We need the piece that joins two track beams end to end and brings their rail seats level. It lies on the beams' inner walls, across the joint.

Datum: the joint line, at the beams' mid-height; x along the track, y up.
- Each wall is flat for 38 mm above and below the datum. The nearest cross ties start 227 mm from the joint.
- M10 bolts come through the beams at (±30, 19.5) and (±80, −19.5) and reach 10 mm beyond the wall. They are tightened to about 30 kN.
- Each beam has a hole reamed to 8.03 mm, referred to its rail seat, at (±30, −15.5).

A carriage block can put 2.7 kN on the joint, midway between feet 240 mm apart. Indoor studio, 18 a year.

The joint has to align two seats and carry some bending. Bright flat bar of S235 does both: it is straight as bought, so it only needs sawing to 200 mm and drilling.

The section is 60 × 12 mm. 60 stays inside the flat of the wall, and 12 keeps the tips of the bolts, which reach 10 mm, inside the plate. The four M10 holes are tapped, so no nuts are needed between the beams.

Two dowel holes, reamed to 7.98, hold 8 mm pins tight; the pins slide into the beams' 8.03 holes. All six holes are made in one set-up, because the pins' equal height is what levels the seats.

If the plate took all the bending, the moment at the holes would be 1,350 N × 90 mm = 122 N m. That gives about 25 MPa on the net section, which is low for this steel.

CAD program (CadQuery, mm):

```python
"""Fish plate. Bridges two beams on their inner walls; its dowels bring their rail seats level. x runs along the track"""

import cadquery as cq

TIGHT = {d: round(d - 0.02, 2) for d in (4, 6, 8)}
BEAM_H = 100
SKIM = 0.5
RAIL_SEAT = 125
BEAM_Z = RAIL_SEAT + SKIM - BEAM_H / 2
JOINT_BOLTS = [(30, 95), (80, 56)]
JOINT_DOWEL = (30, 60)
FISH_L = 200
FISH_H = 60
FISH_T = 12


def both(v):
    return -v, v


FISH_BOLTS, FISH_DOWELS = ([(way * y, z - BEAM_Z) for way in both(1) for y, z in points] for points in (JOINT_BOLTS, [JOINT_DOWEL]))

fish = (
    cq.Workplane("XY")
    .rect(FISH_L, FISH_H)
    .pushPoints(FISH_BOLTS)
    .circle(10 / 2)
    .pushPoints(FISH_DOWELS)
    .circle(TIGHT[8] / 2)
    .extrude(FISH_T)
)

result = fish
```
